The dry compartment of a swimming robot holds its electronics at 2 m depth in fresh water (19.6 kPa). Design its lower half; a lid closes it from above. Datum: centre of the underside.

- It stands on a flat plate with four M3 screws from below, at (±44.5, ±44.5). The lid's screws use the same positions from above.
- The lid seals on a 106 × 2 O-ring.
- Inside lies an 80 × 80 mm board with M3 screws at (±34, ±34) and solder joints underneath. A battery stands over it; the stack reaches 38 mm above the board's underside, and the lid may take part of that.
- Seven M12 × 1.5 fittings enter level: on three sides two each, 15 mm either side of the middle, and on the +y side one at x = 15.

Keep the footprint within 115 mm square. Build rate: 5 a year.

Five a year rules out a mould, and the O-ring needs a smooth face, so the box is milled from solid ABS. It measures 100 × 100 × 35 mm.

The room is 88 mm square with corners of 18 mm radius. These leave solid corners in which the lid's and the plate's screws stand outside the seal. All eight of their insert holes are blind, so none can leak inward.

The O-ring lies in a groove 2.7 mm wide and 1.5 mm deep, which squeezes it by 25%.

Walls of 6 mm give the M12 × 1.5 fittings four turns of thread. Their centres are 17 mm up, so the holes clear the ledge on which the board lies, 10 mm up.

Inside that ledge a round well, Ø86, goes down to a 4 mm floor. It leaves 6 mm under the board for solder joints, while the ledge's corners stay solid for the board's inserts.

The part in CadQuery (millimetres):

```python
"""Box. The dry room. Its screws stand in the corners, outside the seal."""

import cadquery as cq

HEADINGS = (-90, 0, 90, 180)  # the robot's four legs, in degrees from +x; each one's cable enters by the side 90 degrees further round
INSERT_D = 4
INSERT_HOLE = 7
BOX_W = 100
BOX_CORNER = 3
BOX_H = 35
BOX_FLOOR, BOX_ROOM, BOX_ROOM_R = 4, 88, 18
BOX_SCREW = 44.5
LEDGE_Z, WELL_D = 10, 86
GROOVE_W = 2.7
GROOVE_H = 1.5
GROOVE_LINE = 94
GROOVE_R = BOX_ROOM_R + (GROOVE_LINE - BOX_ROOM) / 2
GLAND_Y, GLAND_Z = 15, 17
GLAND_D = 12
GLAND_THREAD = 7
GLAND_PORTS = [(h + 90, -GLAND_Y) for h in HEADINGS] + [(HEADINGS[1], GLAND_Y), (HEADINGS[0], GLAND_Y)]
VALVE_PORT = (HEADINGS[3], GLAND_Y)
BOARD_SCREW = 34


def corners(half):
    return [(sx * half, sy * half) for sx, sy in ((1, 1), (-1, 1), (-1, -1), (1, -1))]


def rounded_block(width, radius, bottom, top):
    return (
        cq.Workplane("XY", origin=(0, 0, bottom))
        .rect(width, width)
        .extrude(top - bottom)
        .edges("|Z")
        .fillet(radius)
    )


room = rounded_block(BOX_ROOM, BOX_ROOM_R, LEDGE_Z, BOX_H)
well = cq.Workplane("XY", origin=(0, 0, BOX_FLOOR)).circle(WELL_D / 2).extrude(LEDGE_Z - BOX_FLOOR)
groove = rounded_block(GROOVE_LINE + GROOVE_W, GROOVE_R + GROOVE_W / 2, BOX_H - GROOVE_H, BOX_H).cut(
    rounded_block(GROOVE_LINE - GROOVE_W, GROOVE_R - GROOVE_W / 2, BOX_H - GROOVE_H, BOX_H)
)

box = rounded_block(BOX_W, BOX_CORNER, 0, BOX_H).cut(room).cut(well).cut(groove)

for points, top, depth in (
    (corners(BOX_SCREW), INSERT_HOLE + 1, INSERT_HOLE + 1),
    (corners(BOX_SCREW), BOX_H, INSERT_HOLE + 1),
    (corners(BOARD_SCREW), LEDGE_Z, INSERT_HOLE),
):
    box = box.cut(
        cq.Workplane("XY", origin=(0, 0, top)).pushPoints(points).circle(INSERT_D / 2).extrude(-depth)
    )

for h, y in (*GLAND_PORTS, VALVE_PORT):
    port = cq.Workplane("YZ", origin=(BOX_W / 2, y, GLAND_Z)).circle(GLAND_D / 2).extrude(-GLAND_THREAD)
    box = box.cut(port.rotate((0, 0, 0), (0, 0, 1), h))

result = box
```
